Three status lamps sit behind a window in a plastic front cover, and each must read as its own spot. Measure from the middle of the window, on the inside of the cover's front.

The window is an upright slot with round ends, 17 x 6 mm, through a wall 1.6 mm thick. The lamp board's face is 6 mm behind the inside of the wall. The lamps are at heights −6, −2 and +2; leave at least 1 mm free in front of the board there.

Inside the cover there is room for 21 mm in height and 16 mm in width between screw bosses and walls. The lens is dropped in from behind, then the board is screwed down over it, and it should need nothing else to hold it. No load but a fingertip from the front. One goes into each of 4,000 boxes a year.

To keep the lamps apart, each gets its own light post, about 1.8 mm across, that ends 1.4 mm in front of the board. The posts are part of one clear polycarbonate moulding, made in a polished mould.

Its front is a plug of 16.8 x 5.8 mm, 0.1 mm smaller than the window all round and 1.4 mm deep. A 2 mm round spot in front of each post rises another 0.3 mm, so the spots stand 0.1 mm proud of the 1.6 mm wall and mark the lamps.

Behind the plug a flange of 9 x 20 x 1.4 mm stops the lens against the wall. Two legs at heights ±8.8 reach the full 6 mm to the board. Once the board is screwed down, flange and legs hold the lens between them, and a fingertip's push goes into the board. Posts and legs taper by 1 degree to leave the mould.

CAD program (CadQuery, mm):

```python
"""Lens. About the middle of its window, on the inside of the ear cover's front."""

import cadquery as cq

EAR_COVER = 22
EAR_WALL = 2
LENS_Z = 52
LAMPS = (46, 50, 54)
LAMP_BOARD_Y = -14

to_board = LAMP_BOARD_Y + EAR_COVER - EAR_WALL
lens = (
    cq.Workplane("XZ")
    .slot2D(16.8, 5.8, 90)
    .extrude(1.4)
    .union(
        cq.Workplane("XZ", origin=(0, -1.4, 0))
        .pushPoints([(0, z - LENS_Z) for z in LAMPS])
        .circle(1)
        .extrude(0.3)
    )
    .union(cq.Workplane("XY").box(9, 1.4, 20, centered=(True, False, True)))
)
for spots, long in (([(z - LENS_Z, 0) for z in LAMPS], to_board - 1.4), ([(-9.4 + 0.6, 0), (9.4 - 0.6, 0)], to_board)):  # light posts and legs
    lens = lens.union(
        cq.Workplane("ZX", origin=(0, 1.4, 0))
        .pushPoints(spots)
        .circle(0.9)
        .extrude(long - 1.4, taper=1)
    )

result = lens
```
